Each end of a 200 V servo motor's stator stack needs an insulating piece that keeps the end turns off the steel and between bounds, at 100,000 pieces a year. From the stack's end face and axis: the bore is 23.8 mm; twelve teeth, 2.8 mm wide, stand every 30° from 15°, with slots from 12.6 to 16.4 mm along the tooth and 1.3 mm mouths; film liners 0.125 mm thick stand 1.7 mm out of the slots; the stack is 37 mm square, with two corners hollowed to a radius of 13 mm about points 30.8 mm out at 135° and 315°; two 5 mm tubes pass at (14.8, 14.8) and (−14.8, −14.8) mm; and at one end a 1.5 mm earth pin rises at (16.5, 10.3) mm, and 24 knurled pins of 0.8 mm stand 17.1 mm along each tooth and 3 mm to either side, under a circuit board 5.1 mm above the stack. The piece bears the pull of winding, then hot thermoset moulded round it, and 130 °C in service.

PPS with 40 % glass stands both the moulding of the thermoset and 130 °C, and it flows into thin rims.

A cap 1.8 mm thick carries on the slots' outline, so the liners lap it all round. Its slots are 0.25 mm wider at each flank where the liners enter. Two ears with a wall of 0.8 to 1.1 mm slide on the tubes and place the piece; their holes open from 5.05 to 5.6 mm as a lead-in.

Two rims hold the end turns: the inner one stands 3.2 mm above the stack and the outer one 3.8 mm, which leaves 1.3 mm under the board for the wire wraps and the pins' collars. The outer rim reaches over the liners' ends, so that they cannot slide out. But the coil's room beside it reaches 4.06 mm above the stack, 0.26 mm over the rim, and a turn up there could slip off outwards. The coil's designer is therefore asked to have it wound no higher than 2 mm above the cap at that rim. This takes 0.13 mm² of the 6.2 mm² on each side of the tooth, and the wire fills only 4.0 mm².

The pin holes are 0.792 mm wide and 1.9 mm deep, and stop above the cap, so plastic stays between pin and steel. Only one end uses them, but a single mould then serves both ends.

The cap's top edges along the teeth have a radius of 0.2 mm, because the pull of winding would press the wire's enamel on sharp ones. The rims, the bore and the outside would stick in the mould if they were straight: they have a draft of 0.6°, taken off the plastic, which is 0.04 mm over the full 3.8 mm. Only the pin holes stay straight, for their grip.

The part in CadQuery (millimetres):

```python
"""Insulator. Its cap carries on the slots' outline, so that the liners lap it by 1.7 and the end turns lie 1.8 off the steel."""

import math
import cadquery as cq

DRAFT = 0.6  # degrees, on mouldings
LEAD_IN = 0.3  # chamfer of bores, spigots and seats
SIDE = 40
RELIEF_R = 11.5  # two corners are hollowed along the body for the mounting screws and their key
RELIEF_AXIS = 30.8
RELIEF_ANGLE = 135
TEETH = 12
HALF_PITCH = 180 / TEETH
CORE_D = 37
RIM_D = 36.8  # of the insulators and the connection board
ROTOR_D = 23
AIR_GAP = 0.4
BORE_D = ROTOR_D + 2 * AIR_GAP
TOOTH_W = 2.8
SHOE_BACK = 12.6
SLOT_ROOT = 16.4
SLOT_MOUTH = 1.3
PUNCH_R = 0.25
RESIN_SKIN = (SIDE - CORE_D) / 2
LINER = 0.15  # room that the slot liner takes
LINER_LAP = 1.7  # it stands out of each end of the stack, inside the insulator
CAP_T = LINER_LAP + 0.1
CAP_EAR = 1.1  # wall of the two ears that slide on the tie sleeves
CAP_LEAD = 0.25  # the insulator's slots are so much wider where the liners enter
CAP_EDGE_R = 0.2  # of the cap's edges along the teeth, over which the wire is pulled
INNER_RIM_H = CAP_T + 1.4
OUTER_RIM_H = CAP_T + 2
PIN_D = 0.8
PIN_FLOOR = 1.9
PIN_GRIP = 0.008
PIN_PLACE = (17.1, 3)  # along the tooth, and to either side of it
TIE_XY = 14.8
TIE_SLEEVE = 5  # outside
SLEEVE_ROOM = 1.3  # resin between a sleeve and the winding's parts
CORE_PLAY = 0.05  # of the sleeves in the sheets' holes


def lean(length, angle=DRAFT):
    """What a drafted wall gives way over that length."""
    return length * math.tan(math.radians(angle))


def both(x, y):
    return [(x, y), (-x, -y)]


def at_height(z, sketch):
    return sketch.moved(cq.Location((0, 0, z)))


def round_outline(at_sleeves=-SLEEVE_ROOM, inset=0.0):
    """It keeps that far from the tie sleeves, or reaches that far round them."""
    return (
        cq.Sketch()
        .circle(RIM_D / 2 - inset)
        .parray(RELIEF_AXIS, RELIEF_ANGLE, 360, 2)
        .circle(RELIEF_R + RESIN_SKIN + inset, mode="s")
        .reset()
        .push(both(TIE_XY, TIE_XY))
        .circle(TIE_SLEEVE / 2 + abs(at_sleeves - inset), mode="a" if at_sleeves > 0 else "s")
        .reset()
        .clean()
    )


def slot_outline(wider=0.0):
    """The slot on +x, with its mouth run on into the bore."""
    shoe, root, flank, mouth = SHOE_BACK - wider / 2, SLOT_ROOT + wider, wider - TOOTH_W / 2, SLOT_MOUTH / 2 + wider / 10
    tooth = tooth_places()[0]
    half = [(tooth * cq.Location((x, flank, 0))).toTuple()[0][:2] for x in (shoe, root)]
    half = [(BORE_D / 2 - 0.6, mouth), (shoe / math.cos(math.radians(HALF_PITCH)) - lean(mouth, HALF_PITCH), mouth), *half]
    points = [*half, (root / math.cos(math.radians(HALF_PITCH)), 0), *[(x, -y) for x, y in reversed(half)]]
    outline = cq.Wire.makePolygon([cq.Vector(x, y, 0) for x, y in points], close=True)
    return outline.fillet2D(PUNCH_R, outline.Vertices())


def pin_places():
    return [
        (tooth * cq.Location((PIN_PLACE[0], side * PIN_PLACE[1], 0))).toTuple()[0]
        for tooth in tooth_places()
        for side in (-1, 1)
    ]


def tooth_places():
    return [cq.Location((0, 0, 0), (0, 0, 1), HALF_PITCH * (2 * k + 1)) for k in range(TEETH)]


def edge_cutter():
    """Rounds the cap's two edges along a tooth on +x, from rim to rim."""
    length = SLOT_ROOT - SHOE_BACK - 2 * LINER
    start = (SHOE_BACK + LINER, 0, CAP_T)
    # 0.05 narrower than the tooth, whose flanks lean in below the edge
    kept = (
        cq.Workplane("YZ", origin=start)
        .center(0, -2 * CAP_EDGE_R)
        .rect(TOOTH_W - 0.05, 4 * CAP_EDGE_R)
        .extrude(length)
        .edges("|X")
        .fillet(CAP_EDGE_R)
    )
    return cq.Workplane("YZ", origin=start).rect(TOOTH_W + 2 * CAP_EDGE_R, 4 * CAP_EDGE_R).extrude(length).cut(kept)


def insulator_rims():
    """They stand on the cap, keep the end turns between them, and reach over the liners' ends so that these can't slide."""
    cap_top = (0, 0, CAP_T)
    winding_room = (
        cq.Workplane(origin=cap_top)
        .polygon(TEETH, 2 * (SLOT_ROOT - LINER) / math.cos(math.radians(HALF_PITCH)))
        .extrude(OUTER_RIM_H, taper=-DRAFT)
    )
    inner_rim = (
        cq.Workplane(origin=cap_top)
        .polygon(TEETH, 2 * (SHOE_BACK + LINER) / math.cos(math.radians(HALF_PITCH)))
        .extrude(INNER_RIM_H - CAP_T, taper=DRAFT)
    )
    mouths = (
        cq.Workplane(origin=cap_top)
        .polarArray(SHOE_BACK, 0, 360, TEETH)
        .rect(3, SLOT_MOUTH)
        .extrude(OUTER_RIM_H, taper=-DRAFT)
    )
    return (
        cq.Workplane()
        .placeSketch(*[at_height(z, round_outline(inset=lean(z))) for z in (CAP_T, OUTER_RIM_H)])
        .loft(ruled=True)
        .cut(winding_room)
        .union(inner_rim)
        .cut(mouths)
    )


slot = cq.Solid.makeLoft([slot_outline(CAP_LEAD), at_height(CAP_T, slot_outline())], True)
slots = cq.Workplane().newObject([slot.rotate((0, 0, 0), (0, 0, 1), 2 * HALF_PITCH * k) for k in range(TEETH)])

cutter = edge_cutter().val()
edge_cutters = cq.Workplane().newObject([cutter.moved(tooth) for tooth in tooth_places()])

sleeve_holes = cq.Workplane().newObject(
    [
        cq.Solid.makeCone(TIE_SLEEVE / 2 + LEAD_IN, (TIE_SLEEVE + CORE_PLAY) / 2, CAP_T).moved(cq.Location((x, y, 0)))
        for x, y in both(TIE_XY, TIE_XY)
    ]
)

pin_holes = (
    cq.Workplane(origin=(0, 0, PIN_FLOOR))
    .pushPoints(pin_places())
    .circle((PIN_D - PIN_GRIP) / 2)
    .extrude(OUTER_RIM_H)
)

insulator = (
    cq.Workplane()
    .placeSketch(*[at_height(z, round_outline(CAP_EAR, lean(z))) for z in (0, CAP_T)])
    .loft(ruled=True)
    .cut(slots)
    .cut(edge_cutters)
    .cut(sleeve_holes)
    .union(insulator_rims())
    .cut(cq.Solid.makeCone(BORE_D / 2, BORE_D / 2 + lean(OUTER_RIM_H), OUTER_RIM_H))  # the bore, through cap and rim
    .cut(pin_holes)
)

result = insulator
```
